This oil-filled housing carries a right-angle gearbox whose axes cross at the origin: x toward the motor, y along the output, z up. It holds output bearings 80 mm outside at y = ±45 to ±65, pinion bearings 52 mm outside at x = 62 to 84 and 98 to 114, a bevel wheel 118 across and 35 thick that must go in whole, and a 91 mm helical wheel at x = 115 to 133 meshing with a motor pinion 53 below; the input cover seats at x = 142.55 with eight M6 (y/z ±45/47, ±62/14, ±62/-55, ±54/-127) and two 6 mm dowels (-61/-25, 61/-85). Outside it needs a 95 mm pilot and four M8 on 115 at y = ±77, a 6 mm flange dowel at x/z 40.7/-40.7, and M10 feet at z = 72 (x -46 and 84) and x = -72 (z 46 and -84), all at y = ±52.5, and it bears 385 N m and 10.8 kN of belt pull at y = 167, either way up, 1,200 a year.

Bearing loads, oil and fixings on five sides call for a stiff closed box, so it is sand-cast iron with walls of about 7 mm. The mould parts at y = 0. Two half cores form the rooms, and a rod core between them forms the pinion bore.

Both pinion bearings share one 52 mm bore, which keeps them in line. Ribs tie its boss to the top and sides. The access bore opposite is 55 mm, so the shaft passes through it with its head bearing already on. The bottom opening, about 128 x 92 mm, lets the 118 mm bevel wheel in whole, and its cover sits in a 6 mm recess.

Two windows lead into the room between the pinion bearings, placed so that one is under oil either way up. The foot pads stand 3 mm above the faces between them, so the housing seats on the pads alone. Bosses inside the walls give the M10 and M8 threads their depth. The two lowest run on into the thick floor, which feeds them as the iron freezes.

The part in CadQuery (millimetres):

```python
"""Gear housing."""

from math import cos, pi, radians, sin, tan
import cadquery as cq

OUTPUT_Z = 138  # output axis over the floor
LEAD_IN = 0.5
TIGHT = 0.01
EASY = 0.015
PITCH = {3: 0.5, 4: 0.7, 5: 0.8, 6: 1, 8: 1.25, 10: 1.5, 12: 1.75, 16: 2}
SAND_DRAFT = 1
BLEND = 2
IRON_STOCK = 2.5
GASKET = 0.45
HALF_WIDTH, WALL = 66, 7
RELIEF, PAD = 69, 72  # top and end: between the foot pads, and on them
COVER_X = 143
INPUT_X = COVER_X - GASKET
SHOULDER_X, COVER_TOP = 128, 57
PAD_INNER, PAD_OUTER, TOP_PAD, END_PAD, CORNER_R = 29, 61, (68, 101), (-104, -72), 6
FOOT_FIRST, FOOT_PITCH, FOOT_ACROSS, FOOT_THREAD = 46, 130, 105, 15  # M10
BAND_X, BAND_TOP, BAND_SLOPE, COVER_HALF = 120, 45, 30, 69
BOSS_HALF, BOSS_FLAT, BOSS_Y, BOSS_CORNER, BOSS_DRAFT = 66, 45, 77, 5, 7
PILOT_D, PILOT_Y = 95, 80
SIDE_CIRCLE, SIDE_THREAD = 115, 15  # M8
OUTPUT_BORE, OUTPUT_INNER_Y = 80, 45
OUTPUT_RING_Y = 67
CHAMBER_END, CHAMBER_FLOOR, WEB_X = 102, -112, 109
KEYHOLE_R, KEYHOLE_BOTTOM = 50, -115
PINION_BORE, PINION_BOSS_D, PINION_BOSS_END = 52, 68, 111
ACCESS_D = 55
OIL_WAY_X, OIL_WAY = 91, (14, 16)  # two windows into the room between the pinion bearings; one is under oil either way up
WEB_WINDOW_Z, WEB_WINDOW_D = -75, 60
HATCH_X = 24
HATCH_SIZE = (128, 92)
LID_SIZE = (160, 124)
LID_DEPTH = 6
LID_THREAD = 13  # M6
COVER_THREAD = 15
DOWEL_D = 6
DOWEL_DEPTH = 9
TOP_HOLES = [(x, s * FOOT_ACROSS / 2) for x in (-FOOT_FIRST, FOOT_PITCH - FOOT_FIRST) for s in (-1, 1)]
END_HOLES = [(s * FOOT_ACROSS / 2, z) for z in (FOOT_FIRST, FOOT_FIRST - FOOT_PITCH) for s in (-1, 1)]
COVER_SCREWS = [(s * y, z) for y, z in ((45, 47), (62, 14), (62, -55), (54, -127)) for s in (-1, 1)]
COVER_DOWELS = [(-61, -25), (61, -85)]  # set unevenly, so that the cover fits one way
LID_SCREWS = [(x, s * 54) for x in (-54, 0, 54) for s in (-1, 1)] + [(s * 72, y) for s in (-1, 1) for y in (-22, 22)]
COVER_CORNER = 12
FLANGE_DOWEL = (SIDE_CIRCLE / 2 * cos(pi / 4), SIDE_CIRCLE / 2 * sin(pi / 4))  # the pilot takes the belt's pull, this dowel the torque
WHEEL_X = 115
WHEEL_HUB = 1
HEAD_BEARING_X = 62
HEAD_BEARING, PINION_BEARING = (25, 52, 22, 22, 18), (25, 52, 16.25, 15, 13)  # 33205 at the pinion, 30205 at its tail: bore, outside, width, cone, cup
TAIL_BEARING_X = WHEEL_X - WHEEL_HUB
PINION_SHIM = 1
HEAD_RING_X = HEAD_BEARING_X + HEAD_BEARING[2] + PINION_SHIM
TAIL_RING_X = TAIL_BEARING_X - PINION_BEARING[2] - PINION_SHIM
BORE_RINGS = {35: (37, 1.5, 1.6, 3.4), 52: (55, 2, 2.15, 4.7), 62: (65, 2, 2.15, 5.5), 80: (83.5, 2.5, 2.65, 7)}  # DIN 472: groove, thickness, groove width, band


def flat(points, radius=0):
    """A polygon, with rounded corners if a radius is given."""
    wire = cq.Wire.makePolygon([cq.Vector(*point) for point in points], close=True)
    return wire.fillet2D(radius, wire.Vertices()) if radius else wire


def rounded(width, height, radius, x, y):
    """A rounded rectangle about (x, y)."""
    w, h = width / 2, height / 2
    return flat([(x - w, y - h), (x + w, y - h), (x + w, y + h), (x - w, y + h)], radius)


def circle(radius):
    return cq.Wire.makeCircle(radius, cq.Vector(0, 0, 0), cq.Vector(0, 0, 1))


def drafted(wire, out, amount, taper):
    """An (x, z) outline at y = -out, extruded along -y; it narrows by the taper and keeps sharp corners sharp."""
    end = wire.offset2D(-abs(amount) * tan(radians(taper)), "intersection")[0].moved(cq.Location((0, 0, amount)))
    solid = cq.Solid.makeLoft([wire, end], True)
    return cq.Workplane(obj=solid.moved(cq.Plane.XZ((0, -out, 0)).location))


def turned(points, plane=cq.Plane.XY()):
    """(radius, z) points as a shape turned about the normal of a plane."""
    shape = cq.Workplane("XZ").polyline(points).close().revolve(360, (0, 0), (0, 1))
    return cq.Workplane(obj=shape.val().moved(plane.location))


def on_axis(points):
    return [(0, points[0][1]), *points, (0, points[-1][1])]


def ring_section(bore, outside, z0, z1):
    return [(bore / 2, z0), (outside / 2, z0), (outside / 2, z1), (bore / 2, z1)]


def octagon(half, side):
    return [(half, -side), (half, side), (side, half), (-side, half), (-half, side), (-half, -side), (-side, -half), (side, -half)]


def circle_of(diameter, count=4, first=0):
    return [(diameter / 2 * cos(radians(first + 360 * k / count)), diameter / 2 * sin(radians(first + 360 * k / count))) for k in range(count)]


def drill_depth(d, depth):
    """Full-diameter depth of the tap drill under a thread of that depth."""
    return depth + 2 * PITCH[d] + 0.5


def tapped(d, depth):
    """A blind tapped hole that runs from the origin toward -z."""
    core, deep = round(d - PITCH[d] + 0.001, 1) / 2, drill_depth(d, depth)
    return turned([(0, 0), (d / 2, 0), (d / 2, -depth), (core, -depth), (core, -deep), (0, -deep - 0.6 * core)])


def reamed(d, depth):
    """A blind dowel hole that runs from the origin toward -z."""
    core = round(d - 0.2, 1) / 2
    return turned([(0, 0), (d / 2, 0), (d / 2, -depth), (core, -depth), (core, -depth - 1), (0, -depth - 1 - 0.6 * core)])


def holes(plane, points, hole):
    """The same hole at each of the points on a plane."""
    shape = hole.val()
    return cq.Workplane(plane).pushPoints(points).eachpoint(lambda place: shape.moved(place), True)


def bore_groove(bore, z, way=1):
    """Groove for a retaining ring whose loaded flank is at z; it widens along way."""
    groove, _, width, _ = BORE_RINGS[bore]
    return ring_section(bore - 2, groove, z, z + way * width)


CAST_PAD, CAST_RELIEF = PAD + IRON_STOCK, RELIEF + IRON_STOCK
CAST_FLOOR, CAST_INPUT, PRINT_L = -OUTPUT_Z - IRON_STOCK, INPUT_X + IRON_STOCK, 40
CAST_SIDE = [(-61, CAST_FLOOR), (CAST_INPUT, CAST_FLOOR), (CAST_INPUT, COVER_TOP - 2), (SHOULDER_X - 4, CAST_RELIEF),
             (TOP_PAD[1] + IRON_STOCK, CAST_RELIEF), (TOP_PAD[1] + IRON_STOCK, CAST_PAD), (TOP_PAD[0] - IRON_STOCK, CAST_PAD), (TOP_PAD[0] - IRON_STOCK, CAST_RELIEF),
             (IRON_STOCK - PAD_INNER, CAST_RELIEF), (IRON_STOCK - PAD_INNER, CAST_PAD), (-CAST_PAD, CAST_PAD),
             (-CAST_PAD, PAD_INNER - IRON_STOCK), (-CAST_RELIEF, PAD_INNER - IRON_STOCK), (-CAST_RELIEF, END_PAD[1] + IRON_STOCK), (-CAST_PAD, END_PAD[1] + IRON_STOCK),
             (-CAST_PAD, END_PAD[0] - IRON_STOCK), (1.5 - RELIEF, END_PAD[0] - IRON_STOCK)]
MILLED_SIDE = [(-RELIEF, -OUTPUT_Z), (INPUT_X, -OUTPUT_Z), (INPUT_X, RELIEF), (TOP_PAD[1], RELIEF), (TOP_PAD[1], PAD), (TOP_PAD[0], PAD), (TOP_PAD[0], RELIEF),
               (-PAD_INNER, RELIEF), (-PAD_INNER, PAD), (-PAD, PAD), (-PAD, PAD_INNER), (-RELIEF, PAD_INNER),
               (-RELIEF, END_PAD[1]), (-PAD, END_PAD[1]), (-PAD, END_PAD[0]), (-RELIEF, END_PAD[0])]


def keyhole(x, length):
    """The opening for the helical stage; its floor is drafted both ways from the middle."""
    side, floor = KEYHOLE_R, KEYHOLE_BOTTOM
    edge = floor + side * tan(radians(SAND_DRAFT))
    return (
        cq.Workplane("YZ", origin=(x, 0, 0))
        .moveTo(side, 0)
        .threePointArc((0, side), (-side, 0))
        .lineTo(-side, edge)
        .lineTo(0, floor)
        .lineTo(side, edge)
        .close()
        .extrude(length)
        .edges("|X")
        .filter(lambda e: abs(e.Center().y) > 1 and e.Center().z < -1)
        .fillet(20)
    )


def leaning(x):
    """A plane across the housing that has the draft of the half y < 0."""
    return cq.Plane((x, 0, 0), (-tan(radians(SAND_DRAFT)), 1, 0), (1, tan(radians(SAND_DRAFT)), 0))


def housing_casting():
    """The outside as cast, parted in the plane y = 0."""
    body = drafted(flat(CAST_SIDE), HALF_WIDTH, -HALF_WIDTH, -SAND_DRAFT)
    # The corner between the foot pads is stepped down and rounded
    corner = flat([(-PAD_OUTER, PAD + 9), (-PAD - 9, PAD + 9), (-PAD - 9, PAD_OUTER), (1 - RELIEF, PAD_OUTER), (1 - RELIEF, RELIEF - 1), (-PAD_OUTER, RELIEF - 1)])
    corner = corner.fillet2D(CORNER_R, [sorted(corner.Vertices(), key=lambda v: v.Center().Length)[2]])
    body = body.cut(drafted(corner, HALF_WIDTH, -HALF_WIDTH, SAND_DRAFT))
    band = [(BAND_X, CAST_FLOOR), (CAST_INPUT, CAST_FLOOR), (CAST_INPUT, BAND_TOP), (BAND_X, BAND_TOP)]
    body = body.union(drafted(flat(band), HALF_WIDTH, COVER_HALF - HALF_WIDTH, BAND_SLOPE))
    boss = flat(octagon(BOSS_HALF + 1, BOSS_FLAT), BOSS_CORNER)
    body = body.union(drafted(boss, HALF_WIDTH, BOSS_Y + IRON_STOCK - HALF_WIDTH, BOSS_DRAFT))
    reach = BOSS_HALF + 1.5
    foot = cq.selectors.BoxSelector((-reach, -HALF_WIDTH - 1, -reach), (reach, 1 - HALF_WIDTH, reach), boundingbox=True)
    body = body.edges(foot).fillet(BLEND)
    body = body.union(drafted(circle(PILOT_D / 2 + IRON_STOCK), BOSS_Y + IRON_STOCK, PILOT_Y - BOSS_Y, BOSS_DRAFT))
    bevel = cq.Plane((INPUT_X, COVER_CORNER - COVER_HALF - 1, COVER_TOP), (4, 7, 0), (7, -4, 4))
    body = body.cut(cq.Workplane(bevel).rect(200, 200).extrude(100))
    return body.mirror("XZ", union=True)


def half_core():
    """Half of the rooms as cast, drafted from the joint at y = 0: gear chamber, helical chamber, assembly opening and output bore."""
    inner, side, slope = RELIEF - WALL, HALF_WIDTH - WALL, tan(radians(SAND_DRAFT))
    chamber = flat([(-inner, CHAMBER_FLOOR), (CHAMBER_END, CHAMBER_FLOOR), (CHAMBER_END, inner), (-inner, inner)], 12)
    core = drafted(chamber, 0, side, SAND_DRAFT).faces("<Y").edges().fillet(4)
    # Hub of the output bearing, ring for the pitch circle's threads, bosses for the foot holes
    wall = side + 1
    core = core.cut(drafted(circle(OUTPUT_BORE / 2 + 11), wall, OUTPUT_INNER_Y - wall, 5))
    core = core.cut(drafted(circle(SIDE_CIRCLE / 2 + 11), wall, -8, 5))
    bosses = [
        rounded(38, 38, 10, -FOOT_FIRST - 8, FOOT_FIRST + 8),
        rounded(40, 32, 10, FOOT_PITCH - FOOT_FIRST + 8, inner),
        # The lowest boss runs on into the thick floor, which feeds it as it freezes
        rounded(32, 2 * (FOOT_FIRST - FOOT_PITCH + 12 - CHAMBER_FLOOR), 10, -inner, CHAMBER_FLOOR),
    ]
    for boss in bosses:
        core = core.cut(drafted(boss, wall, OUTPUT_INNER_Y - side - 2, 2))
    # Boss of the pinion bearings, tied to top and sides by ribs
    radius = PINION_BOSS_D / 2
    ribs = (
        cq.Sketch()
        .circle(radius)
        .face(flat([(0, -5 - HALF_WIDTH * slope), (0, 5 + HALF_WIDTH * slope), (-HALF_WIDTH, 5), (-HALF_WIDTH, -5)]))
        .face(flat([(-5, 0), (5, 0), (5, RELIEF), (-5, RELIEF)]))
        .clean()
        .vertices(cq.selectors.BoxSelector((-radius - 1, -10, -1), (-1, radius + 1, 1)))
        .fillet(4)
        .reset()
    )
    section = ribs.faces().val().moved(leaning(HEAD_BEARING_X + 1).location)
    core = core.cut(cq.Workplane(obj=cq.Solid.extrudeLinear(section, cq.Vector(CHAMBER_END - HEAD_BEARING_X, 0, 0))))
    core = core.edges("%CIRCLE").filter(lambda e: e.IsClosed() and e.Center().y < -OUTPUT_INNER_Y - 1).fillet(BLEND)
    core = core.union(helical_chamber())
    window = cq.Workplane("YZ", origin=(CHAMBER_END - 15, 0, WEB_WINDOW_Z)).circle(WEB_WINDOW_D / 2).extrude(WEB_X - CHAMBER_END + 18)
    core = core.union(window)
    half_length, half_width = HATCH_SIZE[0] / 2, HATCH_SIZE[1] / 2
    hatch = (
        cq.Workplane("XY", origin=(HATCH_X, 0, CAST_FLOOR - 3))
        .polyline([(half_length, 0), (-half_length, 0), (half_width * slope - half_length, -half_width), (half_length - half_width * slope, -half_width)])
        .close()
        .extrude(CHAMBER_FLOOR - CAST_FLOOR + 5)
        .edges("|Z")
        .edges("<Y")
        .fillet(12)
    )
    core = core.union(hatch)
    core = core.union(drafted(circle(OUTPUT_BORE / 2 - IRON_STOCK + PILOT_Y * slope), 0, PILOT_Y + IRON_STOCK + 1, SAND_DRAFT))
    return core.cut(cq.Workplane("XZ").rect(600, 600).extrude(-200))


def helical_chamber():
    """The room behind the web, round the end of the pinion's boss."""
    return (
        keyhole(WEB_X - 2, CAST_INPUT + 5 - WEB_X)
        .cut(cq.Workplane(leaning(WEB_X)).rect(400, 400).extrude(-20))
        .cut(cq.Workplane("YZ", origin=(WEB_X - 2, 0, 0)).circle(PINION_BOSS_D / 2).extrude(PINION_BOSS_END + 4 - WEB_X))
        .faces("<X")
        .edges()
        .fillet(BLEND)
    )


def rod_core():
    """It lies between the half cores and leaves the pinion bore and the access bore; its two lugs leave the oil ways."""
    rod = cq.Workplane("YZ", origin=(-CAST_PAD - 3, 0, 0)).circle(PINION_BORE / 2 - IRON_STOCK).extrude(CAST_PAD + 3 + CAST_INPUT + PRINT_L)
    lugs = (
        cq.Workplane(cq.Plane((OIL_WAY_X, 0, 0), (1, 0, 0), (0, 1, 1)))
        .placeSketch(cq.Sketch().rect(*OIL_WAY).vertices().fillet(5))
        .extrude(PINION_BOSS_D / 2 + 1, both=True)
    )
    return rod.union(lugs)


part = housing_casting().intersect(cq.Workplane("XZ").polyline(MILLED_SIDE).close().extrude(PILOT_Y, both=True))
half = half_core()
part = part.cut(half.add(half.mirror("XZ")).add(rod_core()))

for way in (-1, 1):
    side = cq.Plane((0, 0, 0), (1, 0, 0), (0, way, 0))
    # Boss face with its pilot, bearing bore and ring groove
    faced = [(PILOT_D / 2, BOSS_Y), (PAD + 20, BOSS_Y), (PAD + 20, PILOT_Y), (PILOT_D / 2 - LEAD_IN, PILOT_Y), (PILOT_D / 2, PILOT_Y - LEAD_IN)]
    bored = on_axis([((OUTPUT_BORE + EASY) / 2, OUTPUT_INNER_Y - 1), ((OUTPUT_BORE + EASY) / 2, PILOT_Y - 1), (OUTPUT_BORE / 2 + 1, PILOT_Y)])
    for section in (faced, bored, bore_groove(OUTPUT_BORE, OUTPUT_RING_Y + BORE_RINGS[80][1], -1)):
        part = part.cut(turned(section, side))
    boss_face = cq.Plane((0, way * BOSS_Y, 0), (1, 0, 0), (0, way, 0))
    part = part.cut(holes(boss_face, circle_of(SIDE_CIRCLE), tapped(8, SIDE_THREAD)))
part = part.cut(holes(cq.Plane((0, BOSS_Y, 0), (1, 0, 0), (0, 1, 0)), [FLANGE_DOWEL], reamed(DOWEL_D - TIGHT, DOWEL_DEPTH)))

# Pinion bore with two ring grooves, and the access bore in line with it
radius = (PINION_BORE + EASY) / 2
bored = on_axis([(radius, HEAD_BEARING_X), (radius, PINION_BOSS_END - 1), (radius + 1, PINION_BOSS_END), (PINION_BOSS_D / 2 + 2, PINION_BOSS_END), (PINION_BOSS_D / 2 + 2, PINION_BOSS_END + 3)])
access = on_axis([(ACCESS_D / 2 + LEAD_IN, -RELIEF), (ACCESS_D / 2, LEAD_IN - RELIEF), (ACCESS_D / 2, WALL + 1 - RELIEF)])
thick = BORE_RINGS[PINION_BORE][1]
for section in (bored, access, bore_groove(PINION_BORE, HEAD_RING_X + thick, -1), bore_groove(PINION_BORE, TAIL_RING_X - thick)):
    part = part.cut(turned(section, cq.Plane.YZ()))

# Foot holes
part = part.cut(holes(cq.Plane.XY((0, 0, PAD)), TOP_HOLES, tapped(10, FOOT_THREAD)))
end_face = cq.Plane((-PAD, 0, 0), (0, 0, 1), (-1, 0, 0))
part = part.cut(holes(end_face, [(z, y) for y, z in END_HOLES], tapped(10, FOOT_THREAD)))

# Input face
input_face = cq.Plane.YZ((INPUT_X, 0, 0))
part = part.cut(holes(input_face, COVER_SCREWS, tapped(6, COVER_THREAD)))
part = part.cut(holes(input_face, COVER_DOWELS, reamed(DOWEL_D - TIGHT, DOWEL_DEPTH)))

# Seat of the assembly cover
seat = (
    cq.Workplane("XY", origin=(HATCH_X, 0, -OUTPUT_Z))
    .rect(LID_SIZE[0] + 1, LID_SIZE[1] + 1)
    .extrude(LID_DEPTH)
    .edges("|Z")
    .fillet(20.5)
)
part = part.cut(seat)
seat_face = cq.Plane((HATCH_X, 0, LID_DEPTH - OUTPUT_Z), (1, 0, 0), (0, 0, -1))
part = part.cut(holes(seat_face, LID_SCREWS, tapped(6, LID_THREAD)))

result = part
```
